Between a small motor and a brush roller sits one intermediate gear, and that is your part. Heights are from the motor's mounting face.

It runs free on a fixed steel pin, 2 mm across, between a post that ends at 2.2 and a cover at 11.3. The motor's pinion has 12 teeth, module 0.8, shifted +0.3. It lies 21.6 mm from the pin and spans 6.5 to 11. The roller's gear has 26 teeth, module 0.8, shifted −0.3. It lies 16 mm away on the other side and spans 2.5 to 7. Both are nylon.

The motor runs at 8,450 rpm and the roller must turn at 1,300. The roller needs 0.06 N m, and 0.25 N m for a moment when it jams. The case's wall is 18.6 mm from the pin's axis. Quantity: 200,000 yearly.

The speeds ask for 6.5 to 1, and the centre distances fix the tooth sums at 54 and 40. That gives 42 teeth toward the motor and 14 toward the roller: 42/12 × 26/14 = 6.5. Both sets are moulded in one piece, so no joint has to carry the torque.

In a jam the roller's gear pushes with 0.25 N m / 10.4 mm = 24 N. Over 4.5 mm of shared face, with a form factor of 0.3, that is 22 MPa at the small teeth. Acetal carries it, runs well on a steel pin, and wears less against nylon than against itself.

The small teeth are shifted out by 0.3, which thickens their roots, and the large ones in by as much. The large wheel is 3.5 mm wide and its tips reach R 17.3, clear of the case. A recess 1.4 mm deep thins its web to 2.1 mm, so it shrinks more evenly. The bore is 2.2 mm, and the gear has 0.5 mm of end float.

The part in CadQuery (millimetres):

```python
"""Roller cluster."""

import math
import cadquery as cq

MODULE = 0.8
SHIFT = 0.3
GEAR_PIN = 2
ROLLER_TEETH = (12, 42, 14, 26)


def cos(a): return math.cos(math.radians(a))


def sin(a): return math.sin(math.radians(a))


def tan(a): return math.tan(math.radians(a))


def polar(r, a): return r * cos(a), r * sin(a)


def gear(module, teeth, z0, z1, phase=0.0):
    """Involute spur teeth, 20 degrees; pinions are shifted out and wheels in. A tooth's middle lies at phase."""
    shift, pitch = SHIFT if teeth < 17 else -SHIFT, module * teeth / 2
    base, root, tip = pitch * cos(20), pitch + module * (shift - 1.25), pitch + module * (shift + 0.95)

    def roll(r):
        a = math.acos(min(base / r, 1))
        return math.tan(a) - a

    def half(r):
        return math.degrees(module * (math.pi / 2 + 2 * shift * tan(20) - 0.09) / 2 / pitch + roll(pitch) - roll(r))

    radii = [root, (root + tip) / 2 if root > base else pitch, tip]
    profile = cq.Workplane("XY", origin=(0, 0, z0))
    for k in range(teeth):
        mid = phase + 360 * k / teeth
        up = [polar(r, mid - half(r)) for r in radii]
        down = [polar(r, mid + half(r)) for r in radii[::-1]]
        profile = profile.lineTo(*up[0]) if k else profile.moveTo(*up[0])
        profile = profile.threePointArc(up[1], up[2]).lineTo(*down[0]).threePointArc(down[1], down[2])
    return profile.close().extrude(z1 - z0)


ROLLER_PLANES = ((2.5, 7), (7.5, 11))
wheel = (MODULE, ROLLER_TEETH[1])
small = (MODULE, ROLLER_TEETH[2])
wheel_z = ROLLER_PLANES[1]
small_z = (ROLLER_PLANES[0][0] - 0.1, ROLLER_PLANES[1][0])
face = wheel_z[1] - 1.4

recess = (
    cq.Workplane("XY", origin=(0, 0, face))
    .circle((wheel[0] * (wheel[1] - 3.1) - 3.6) / 2)
    .circle(6 / 2)
    .extrude(1.4)
)
bore = cq.Workplane("XY").circle((GEAR_PIN + 0.2) / 2).extrude(20)

result = (
    gear(*wheel, *wheel_z, 180 / wheel[1])
    .union(gear(*small, *small_z))
    .cut(recess)
    .cut(bore)
)
```
